Five cables, 6.5 to 9 mm thick, have to cross a lathe under its steel roof, out of reach of the hoses and cables that travel with the saddle behind its way cover, more than 80 mm below that roof. Measured from the machine's left side, they come up at 92 mm; the lamp's cable leaves toward the front at 705 mm, those for door lock and control panel at 1,875 mm, and the signal tower's runs on to a tie at 2,440 mm. Between the sliding way cover and the roof's rear flange there is about 160 mm of depth, the air carries oil mist, the cables' own weight is the only load, and 400 sets are built a year.

The roof itself can serve as the lid, so the duct is an open channel welded to it from below. It is 113 mm wide, within the 160 mm available, and 60 mm deep, which leaves more than 20 mm above the moving lines. It runs from 200 to 2,300 mm; both ends are open, for the cables to enter on the left and the tower's to leave on the right.

Two notches in the front wall, each 80 mm wide and centred at 705 and 1,875 mm, let the other cables out. They stop 10 mm above the inside floor, so a 9 mm cable that only passes by stays behind the sill. Their lower corners are rounded to 10 mm to spare the sheaths.

The load is small, so 2 mm DC01 is used, laser cut, bent twice and powder coated.

The part in OpenSCAD (millimetres):

```openscad
// Roof duct.

$fn = 96;

SHEET = 2;  // guards; every inside bend radius is one thickness
HEAVY_SHEET = 3;  // the chip pan, the door, and the skirts, roof and header that carry door and console
TOP = 1720;
ROOF_PASS = [1875, 1692];
LAMP_NOTCH_X = 705;

// Roof duct
left = 200;
right = 2300;
front = 1145;
rear = 1258;
low = 1657;

eps = 0.1;

// A rectangle with its two lower corners rounded.
module trough(a0, a1, b0, b1, radius) {
    hull() {
        for (a = [a0 + radius, a1 - radius])
            translate([a, b0 + radius]) circle(radius);
        translate([a0, b1 - 1]) square([a1 - a0, 1]);
    }
}

// The section of the bent sheet, in (y, z).
module bent_section(t = SHEET) {
    difference() {
        trough(front, rear, low, TOP - HEAVY_SHEET, 2 * t);
        trough(front + t, rear - t, low + t, TOP - HEAVY_SHEET + eps, t);
    }
}

difference() {
    translate([left, 0, 0])
        rotate([90, 0, 90])
            linear_extrude(right - left) bent_section();

    for (x = [LAMP_NOTCH_X, ROOF_PASS[0]])
        translate([0, front + SHEET + eps, 0])
            rotate([90, 0, 0])
                linear_extrude(SHEET + 2 * eps)
                    trough(x - 40, x + 40, low + 12, TOP + 10, 10);
}
```
